This outer wall closes the left drive box on a laser cutter's gantry and carries two folded sheet hoods, together about 3 kg, that butt against its inner face; it is held on the outer edge of a 20 mm thick aluminium saddle 447 mm long. From the saddle's underside and the box's rear plane, the rear hood reaches 33 mm back and 298 mm up, with its lower rear corner sloping from 88 mm up to 49 mm at the plane, and the front hood runs from 214 to 450 mm forward and 357 mm up. A pinion guard hangs 45 mm below the saddle and should be hidden, a fixed switch box passes 145 mm below it, braking reaches 18 m/s², and 300 are needed a year.

A single flat blank can follow both hoods, so I laser cut the stepped outline from 1.5 mm DC01 and weld the hoods to it. The upper corners have the same 3 mm outside radius as the hoods' folds, which keeps the weld line even.

Below the hoods the wall runs straight down to 45 mm under the saddle. That covers the pinion guard and still leaves 100 mm over the switch box.

Wall and hoods weigh about 5 kg, so hard braking loads the joint with roughly 90 N. Three M5 screws, 22, 225 and 428 mm forward, enter the middle of the saddle's edge. They lie well below the hoods, so the welded box can be lowered into place and fastened from outside.

CAD program (CadQuery, mm):

```python
"""Left wall, drawn where it stands on the machine: x runs outward from the middle, y forward and z up from the floor.
The box's rear plane lies at y = 240 and the saddle's underside at z = 580."""

import cadquery as cq

T = 1.5
BED_Z1 = 525
SEAT_T = 15
WAY_Z = BED_Z1 + SEAT_T
BLOCK = {25: (40, 5.5, 48, 84, 58, 35, 6, 8), 15: (28, 4.3, 34, 61.4, 39.4, 26, 4, 5)}
BOX_Y0 = 240
BOX_Y1 = 690
BOX_TOP = 937
BOX_SILL = 629
LEFT_X = 1100
LEFT_Y0 = 207
SHELF_Z = 878
PLATE_T = 20
SADDLE_Z0 = WAY_Z + BLOCK[25][0]
BEAM_Y0 = 457

CLEAR = {3: 3.4, 4: 4.5, 4.2: 5, 5: 5.5, 6: 6.6, 8: 9, 10: 11}

EDGE_Z = SADDLE_Z0 + PLATE_T / 2
LEFT_BOX_SCREWS = [(y, EDGE_Z) for y in (262, 465, 668)]
SEAM_Y = BEAM_Y0 - 2
MOTOR_HOOD = [(SEAM_Y, SHELF_Z), (LEFT_Y0, SHELF_Z), (LEFT_Y0, 668), (BOX_Y0, BOX_SILL)]
BEAM_HOOD = [(BOX_Y1, BOX_SILL), (BOX_Y1, BOX_TOP), (SEAM_Y - T, BOX_TOP), (SEAM_Y - T, SHELF_Z)]

result = (
    cq.Workplane("YZ", origin=(LEFT_X - T, 0, 0))
    .polyline(BEAM_HOOD[1:] + MOTOR_HOOD[1:] + [(BOX_Y0, 535), (BOX_Y1, 535)])
    .close()
    .extrude(T)
    .edges("|X and (>Z or <Y)")
    .fillet(2 * T)
    .faces(">X")
    .workplane(origin=(LEFT_X, 0, 0))
    .pushPoints(LEFT_BOX_SCREWS)
    .hole(CLEAR[5])
)
```
